- Tells a robot's controller where its head's middle position is, and on which side of it the head stands at switch-on.
- Datum: the turning axis and the underside of an aluminium gear; angles as seen from above, head straight.
- Gear: teeth to radius 37; a hub of 44 mm diameter goes on downwards; M3 threads in the underside on radius 29 at 228 and 255 degrees.
- Sensor, fixed: inductive, 5 mm across, range 1.5 mm on steel. It looks down at radius 42, 270 degrees, with its face 0.8 above the underside's plane.
- Travel: 45 degrees each way, 48 at the hard stops.
- Room: two fixed uprights stand 50 from the axis, at 0 and 180 degrees.
- No load but its own weight.
- 300 a year.

One on-off sensor can show both middle and side if the target covers it through one whole half of the travel and never in the other. So this is a sector, with one edge at 270 degrees, under the sensor's centre when the head is straight.

From there it runs 55 degrees, back to 215. At the hard stop it has turned 48 degrees, and half the sensor takes another 3.4, so the sensor stays covered with over 3 degrees to spare. A sector of less than 48 degrees would let it switch off before the stop and report the wrong side.

The outer radius of 46 mm reaches past the sensor's far edge at 44.5. The inner radius of 22.2 mm clears the hub by 0.2. Mild steel gives the sensor its full range, which the aluminium gear wouldn't. At 1.5 mm thick it stays flat between two M3 screws. It is laser cut, with no bends, and zinc plated.

The model, in build123d:

```python
"""Pan flag. Screwed under the pan gear. It covers the home sensor on one side of the middle and leaves it free on the other, so the controller knows which way to seek. Z = 0 is the flag's lower face; the gear's underside lies on its upper face, at Z = 1.5."""

import math
from build123d import *

def polar(radius, degrees):
    return radius * math.cos(math.radians(degrees)), radius * math.sin(math.radians(degrees))


THIN = 1.5
CLEAR = {3: 3.4, 4: 4.5, 5: 5.5, 6: 6.6}  # ISO 273 medium
FLAG_R, FLAG_ARC, FLAG_SCREWS = 46, (215, 270), [polar(29, a) for a in (228, 255)]


def drilled(plane, spots, d, depth=None):
    with Locations(plane), Locations(*spots):
        Hole(d / 2, depth)


GEAR_HUB_D = 44

with BuildPart() as flag:
    with BuildSketch() as sector:
        with BuildLine():
            rim = CenterArc((0, 0), FLAG_R, FLAG_ARC[0], FLAG_ARC[1] - FLAG_ARC[0])
            Polyline(rim @ 1, (0, 0), rim @ 0)
        make_face()
        Circle(GEAR_HUB_D / 2 + 0.2, mode=Mode.SUBTRACT)
        fillet(sector.vertices(), 1)
    extrude(amount=THIN)
    drilled(Plane.XY, FLAG_SCREWS, CLEAR[3])

result = flag.part
```
